A hand-set throttle for the air trapped at the end of a cylinder's stroke.

- It works inside a brass sleeve. Datum: the sleeve's top, depths downward.
- Sleeve: a 4.6 mm opening whose rim reaches down to 0.475 mm, a 5.1 mm bore to 4.45, an M2.5 x 0.35 thread from there to 8.7, and a sharp-edged 1.5 mm orifice at 9.3 with free room down to 12. The air that passes the orifice leaves by a 1 mm hole right across the sleeve at 8.7.
- The rim is closed over the needle after fitting and must stop it at 2.5 turns from shut.
- An O-ring, 3.5 x 1, has to seal it in the 5.1 mm bore and keep the setting.
- Turned by a small screwdriver, often by careless users.
- Compressed air, sometimes damp, 15 bar at proof: 31 N outward.
- Each cylinder uses two, so 4,000 a year.

Damp air and a fine thread in brass point to stainless steel; 303 cuts cleanly, so the needle is turned from bar and passivated.

The cone is 15 degrees a side and reaches the orifice's 1.5 mm width at 7.95 mm below the head. Shut, the head lies 1.35 mm down. After 2.5 turns, 0.875 mm, it meets the rim at 0.475 mm. One turn opens about 0.4 mm² and full travel 0.9 mm², a gradual setting.

The head is 5 mm across, too wide for the 4.6 mm opening, and 2.8 mm long. When the cone seats, the head is still 0.3 mm off the sleeve's floor, so the cone always closes first.

The O-ring groove has a 3.5 mm floor, which squeezes the 1 mm cord by 20% in the sleeve; its friction keeps the setting. The screwdriver slot is 1 mm wide and 0.8 mm deep, and stops 0.4 mm above that groove.

The part in FreeCAD (millimetres):

```python
"""Needle. Its head's top is at z = 0, 1.35 below the sleeve's top when shut; the cone points to -z."""

from math import radians, tan
import FreeCAD as App
import Part
from FreeCAD import Vector

ORIFICE_D = 1.5
NEEDLE_HEAD_D = 5
NEEDLE_SLOT_W = 1
NEEDLE_SLOT_DEPTH = 0.8
NEEDLE_GROOVE = 1.2
NEEDLE_GROOVE_W = 1.25
NEEDLE_GROOVE_D = 3.5
NEEDLE_HEAD_L = 2.8
NEEDLE_THREAD = 2.5  # M2.5 x 0.35
NEEDLE_RELIEF_D = 2
NEEDLE_RELIEF_W = 1
NEEDLE_THREAD_END = 6.2
NEEDLE_EDGE = 0.25
NEEDLE_STEM_D = 1.8
NEEDLE_SEAT = 7.95  # where the cone is as wide as the orifice
NEEDLE_L = 9.2
NEEDLE_TAPER = 15  # a side
NEEDLE_CONE = NEEDLE_SEAT - (NEEDLE_STEM_D - ORIFICE_D) / 2 / tan(radians(NEEDLE_TAPER))


def needle_radius(depth):
    """Radius of the needle's cone at a depth below its head."""
    return ORIFICE_D / 2 + (NEEDLE_SEAT - depth) * tan(radians(NEEDLE_TAPER))


def half_section(*points):
    """Half of a round piece's section, from (diameter, height) corners."""
    corners = [Vector(d / 2, 0, z) for d, z in points]
    return Part.Face(Part.makePolygon(corners + corners[:1]))


outside = half_section(
    (0, -NEEDLE_L),
    (2 * needle_radius(NEEDLE_L), -NEEDLE_L),
    (NEEDLE_STEM_D, -NEEDLE_CONE),
    (NEEDLE_STEM_D, -NEEDLE_THREAD_END),
    (NEEDLE_THREAD - 2 * NEEDLE_EDGE, -NEEDLE_THREAD_END),
    (NEEDLE_THREAD, -NEEDLE_THREAD_END + NEEDLE_EDGE),
    (NEEDLE_THREAD, -NEEDLE_HEAD_L - NEEDLE_RELIEF_W),
    (NEEDLE_RELIEF_D, -NEEDLE_HEAD_L - NEEDLE_RELIEF_W),
    (NEEDLE_RELIEF_D, -NEEDLE_HEAD_L),
    (NEEDLE_HEAD_D, -NEEDLE_HEAD_L),
    (NEEDLE_HEAD_D, -NEEDLE_GROOVE - NEEDLE_GROOVE_W),
    (NEEDLE_GROOVE_D, -NEEDLE_GROOVE - NEEDLE_GROOVE_W),
    (NEEDLE_GROOVE_D, -NEEDLE_GROOVE),
    (NEEDLE_HEAD_D, -NEEDLE_GROOVE),
    (NEEDLE_HEAD_D, 0),
    (0, 0),
)
needle = outside.revolve(Vector(0, 0, 0), Vector(0, 0, 1), 360)
slot = Part.makeBox(
    2 * NEEDLE_HEAD_D, NEEDLE_SLOT_W, NEEDLE_SLOT_DEPTH,
    Vector(-NEEDLE_HEAD_D, -NEEDLE_SLOT_W / 2, -NEEDLE_SLOT_DEPTH),
)
needle = needle.cut(slot)

result = needle
Part.show(result)
```
